In a cube press this part carries the upright shaft of a dial on a 15 mm plate; taking the plate's top face as datum, the upper bearing (25 x 47 x 12 mm) has its top face at +96 mm and the lower one (17 x 35 x 10 mm) its bottom face at −13 mm, and the plate offers a 42 mm bore on the shaft's axis and four M5 screws from below on a 54 mm circle. Spring seats circle the axis and sweep everything beyond a radius of 34 mm, and at worst 740 N presses down on the dial 45 mm off the axis. The inner rings are pressed onto the shaft, which is lowered in from above with the upper bearing on it, in a dry room with food crumbs; five are needed a year.

The load tips the shaft with 740 x 45 = 33 N m. The bearings' middles are 98 mm apart, so each seat sees about 340 N sideways, which is little for aluminium. What counts is that both seats share one axis with the plate's bore.

I turn the housing from 6061-T6 and bore it from both ends. The body is 64 mm across, 2 mm inside the swept circle, and leaves 8.5 mm of wall round the upper bearing. A 13 mm spigot centres it in the plate and holds the lower bearing within a 3.5 mm wall.

The outer rings have 0.02 mm of play, so the upper one slides in with the shaft and the lower one from below, and retaining compound holds both. Between the seats the bore is 30 mm. Under the upper bearing it opens to 40 mm for 3 mm, so the shoulder carries the outer ring and clears the inner one. The foot has four M5 threads, 12 mm deep.

CAD program (build123d, mm):

```python
"""Bearing housing."""

import math
from functools import cache
from build123d import *

EDGE = 0.5
PITCH = {3: 0.5, 4: 0.7, 5: 0.8, 6: 1, 8: 1.25, 10: 1.5, 12: 1.25}  # coarse threads, but M12 fine
TOP_T = 5
DIAL_T = 8
STATIONS = [0, 90, 180, 270]  # the dial's stops in degrees; the foot's screws lie halfway between them
POST_L = 50
DISC_T = 8
DISC_Z = -DIAL_T - POST_L
PILLAR_L = 163
BEARING_PLATE_T, BEARING_PLATE_Z = 15, -TOP_T - PILLAR_L
UPPER_BEARING, LOWER_BEARING = (25, 47, 12), (17, 35, 10)  # 6005 and 6003
BEARING_PLAY = 0.02
HOUSING_D, HOUSING_BORE, HOUSING_STEP, HOUSING_PCD = 64, 30, (40, 3), 54
SPIGOT_D, SPIGOT_L = 42, BEARING_PLATE_T - 2
HOUSING_Z = DISC_Z - DISC_T - 6
HOUSING_L = HOUSING_Z - BEARING_PLATE_Z
SLIP = 0.03
HIGH = (Align.CENTER, Align.CENTER, Align.MAX)
CUT = Mode.SUBTRACT
UP, DOWN, LEFT, RIGHT, FRONT, BACK = (0, 0, 1), (0, 0, -1), (-1, 0, 0), (1, 0, 0), (0, -1, 0), (0, 1, 0)
TURNS = {UP: (0, 0, 0), DOWN: (180, 0, 0), LEFT: (0, -90, 0), RIGHT: (0, 90, 0), FRONT: (90, 0, 0), BACK: (-90, 0, 0)}


def at(x, y, z, way=UP):
    """A place whose z axis points that way."""
    return Location((x, y, z), TURNS[way])


def polar(radius, degrees):
    return radius * math.cos(math.radians(degrees)), radius * math.sin(math.radians(degrees))


def outline(*points):
    with BuildSketch() as sketch:
        with BuildLine():
            Polyline(*points, close=True)
        make_face()
    return sketch.sketch


def drilled_depth(d, depth):
    return depth + 3 * PITCH[d]


@cache
def tapped(d, depth):
    """A blind tapped hole along -z, with the tapping drill's run-on."""
    with BuildPart() as hole:
        Cylinder(d / 2, depth, align=HIGH)
        Cylinder(round(d - PITCH[d] + 0.01, 1) / 2, drilled_depth(d, depth), align=HIGH)
    return hole.part


HOUSING_SCREWS, HOUSING_TAP = [polar(HOUSING_PCD / 2, a + 45) for a in STATIONS], 12

r, bore, spigot, step = HOUSING_D / 2, HOUSING_BORE / 2, (SPIGOT_D - SLIP) / 2, HOUSING_STEP[0] / 2
upper, lower = [(bearing[1] + BEARING_PLAY) / 2 for bearing in (UPPER_BEARING, LOWER_BEARING)]
high, low = HOUSING_L - UPPER_BEARING[2], LOWER_BEARING[2] - SPIGOT_L
with BuildPart() as housing:
    revolve(Plane.XZ * outline(
        (lower + EDGE, -SPIGOT_L), (spigot - EDGE, -SPIGOT_L), (spigot, EDGE - SPIGOT_L), (spigot, 0), (r - EDGE, 0), (r, EDGE),
        (r, HOUSING_L - EDGE), (r - EDGE, HOUSING_L), (upper + EDGE, HOUSING_L), (upper, HOUSING_L - EDGE), (upper, high),
        (step, high), (step, high - HOUSING_STEP[1]), (bore, high - HOUSING_STEP[1]), (bore, low), (lower, low), (lower, EDGE - SPIGOT_L)), Axis.Z)
    with Locations(*[at(x, y, 0, DOWN) for x, y in HOUSING_SCREWS]):
        add(tapped(5, HOUSING_TAP), mode=CUT)

result = housing.part
```
